Worn against the chest over clothing and in sweat, this plate spreads the pull of three harness straps and passes it to a yoke that carries a prosthetic arm. Measured from its pivot, a 5 mm post square to the plate (x toward the arm, y up, mm), a 15 mm tape leaves near (-25, 8), and 25 mm webbing leaves sideways near (6, -82) and obliquely downward near (-57, -60), each pulling with up to 55 N. The yoke lies 0.5 mm off the outer face, on a wave washer 10 mm across round the post, and has two arc slots for ending the plate's swing at 20 degrees either way: radii 5.2 to 9.5 mm, ending 3.3 mm above the plate's outer face, 125 degrees long, centred at 117 and -63 degrees from x; the workshop makes 40 arms a year with one such plate each.

A flat plate that joins four points is quickest as a flat PETG print, 3 mm thick, with its smooth bed face toward the wearer. Strap pulls then run along the layers.

Most of the field between pivot and straps carries little, so it is opened into six-sided cells 8.7 mm across with 2.1 mm webs. These save mass and let sweat dry. The pivot and the edge stay solid.

The strap slots are 5.5 mm wide. The tape's is 19 mm long and the webbing's are 35 mm or longer. A band of about 5 mm round each is raised 0.6 mm on the outer face.

Two lugs, 85 degrees wide and 3 mm high, run in the yoke's slots. The webbing at (6, -82) pulls on a lever of 77 mm: 55 N gives 4.2 N m, or 286 N a lug. Over 40 mm² that is 7 MPa in shear across the layers, and bending adds about as much, which is why the lugs are so wide.

The model, in FreeCAD:

```python
"""Chest plate."""

import math
import FreeCAD as App
import Part
from FreeCAD import Vector

PLATE_T = 3
PLATE_RIM = 0.6
SLOT_W, SLOT_RIM_W = 5.5, 16
CHEST_EDGES = [
    [(-39, 14.5), (-24.5, 15.5), (-8, 13.5)], [(-8, 13.5), (5, 7), (11, -8)], [(11, -8), (12.5, -33), (17.5, -66)], [(17.5, -66), (11.5, -86.5), (-2, -102)],
    [(-2, -102), (-17.5, -88.5), (-39, -78.5)], [(-39, -78.5), (-59.5, -64), (-74, -40)], [(-74, -40), (-55.5, -16.5), (-39, 14.5)],
]
CHEST_FIELD = [(-37, 1), (-17.5, -1), (3, -12.5), (5, -31), (9.5, -55.5), (2, -61), (-5, -89.5), (-18.5, -79.5), (-32, -72), (-36, -64), (-51.5, -54.5), (-63, -41), (-48.5, -19.5)]
CHEST_SLOTS = [[(-32, 9.5), (-18.5, 7)], [(10, -67), (2.5, -96)], [(-69.5, -46), (-57.5, -60.5), (-42, -70)]]
CHEST_CELLS = dict(origin=(-23.5, -33.5), pitch=10.8, tilt=-2)
CELL_WEB = 2.1
LUG_SLANT = 27
POST_D = 5
PLATE_STOP, PLATE_STOP_H = (5.5, 9.2, 85, (-90, 90)), 3  # a stop's lugs: inner and outer radius, width and places in degrees

Z = Vector(0, 0, 1)


def cos(angle):
    return math.cos(math.radians(angle))


def polygon(points):
    corners = [Vector(*p) for p in points]
    return Part.Face(Part.makePolygon(corners + corners[:1]))


def ring_piece(inner, outer, start, end):
    arcs = [Part.makeCircle(r, Vector(), Z, start, end) for r in (inner, outer)]
    lines = [Part.makeLine(arcs[0].Vertexes[k].Point, arcs[1].Vertexes[k].Point) for k in (0, 1)]
    return Part.Face(Part.Wire([arcs[0], lines[1], arcs[1], lines[0]]))


def lugs(stop):
    """A stop's lugs about the origin."""
    inner, outer, width, places = stop
    return [ring_piece(inner, outer, a - width / 2, a + width / 2) for a in places]


def honeycomb(field, origin, pitch, tilt):
    """Six-sided cells, cut off at the field's edge; crumbs are left solid."""
    radius = (pitch - CELL_WEB) / 2 / cos(30)
    cell = polygon([(radius * cos(60 * k), radius * math.sin(math.radians(60 * k))) for k in range(6)])
    faces = []
    for i in range(-8, 7):
        for j in range(-9, 6):
            place = Vector(i * pitch * cos(30), (j + i % 2 / 2) * pitch, 0)
            placed = cell.translated(place).rotated(Vector(), Z, tilt).translated(Vector(*origin))
            faces += placed.common(field).Faces
    return [face for face in faces if face.Area > 0.16 * cell.Area and face.Area > 0.75 * face.OuterWire.Length]


def strap_slots(slots, width):
    """Slots for webbing: the long ones take 25 mm, the short ones 15 mm."""
    faces = []
    for points in slots:
        curve = Part.Arc if len(points) == 3 else Part.LineSegment
        path = curve(*[Vector(*p) for p in points]).toShape()
        first, last = path.ParameterRange
        params = [first, (first + last) / 2, last] if len(points) == 3 else [first, last]
        middle = [path.valueAt(t) for t in params]
        along = [path.tangentAt(t) * (width / 2) for t in params]
        left = [p + Vector(-d.y, d.x, 0) for p, d in zip(middle, along)]
        right = [p - Vector(-d.y, d.x, 0) for p, d in zip(middle, along)]
        outline = [
            curve(*left),
            Part.Arc(left[-1], middle[-1] + along[-1], right[-1]),
            curve(*reversed(right)),
            Part.Arc(right[0], middle[0] - along[0], left[0]),
        ]
        faces.append(Part.Face(Part.Wire([c.toShape() for c in outline])))
    return faces


outline = Part.Wire([Part.Arc(*[Vector(*p) for p in points]).toShape() for points in CHEST_EDGES])
plate = Part.Face(outline).extrude(Vector(0, 0, -PLATE_T))
cells = honeycomb(polygon(CHEST_FIELD), **CHEST_CELLS)
plate = plate.cut([cell.extrude(Vector(0, 0, -PLATE_T)) for cell in cells])

rims = [face.translated(Vector(0, 0, -PLATE_T)).extrude(Vector(0, 0, PLATE_T + PLATE_RIM)) for face in strap_slots(CHEST_SLOTS, SLOT_RIM_W)]
plate = plate.multiFuse(rims).removeSplitter()

bottom = Vector(0, 0, -2 * PLATE_T)
holes = [face.translated(bottom).extrude(Vector(0, 0, 4 * PLATE_T)) for face in strap_slots(CHEST_SLOTS, SLOT_W)]
holes.append(Part.makeCylinder(POST_D / 2 + 0.15, 4 * PLATE_T, bottom))
plate = plate.cut(holes)

# swing stop
stop = [face.rotated(Vector(), Z, LUG_SLANT).extrude(Vector(0, 0, PLATE_STOP_H)) for face in lugs(PLATE_STOP)]
plate = plate.multiFuse(stop).removeSplitter()

result = plate
Part.show(result)
```
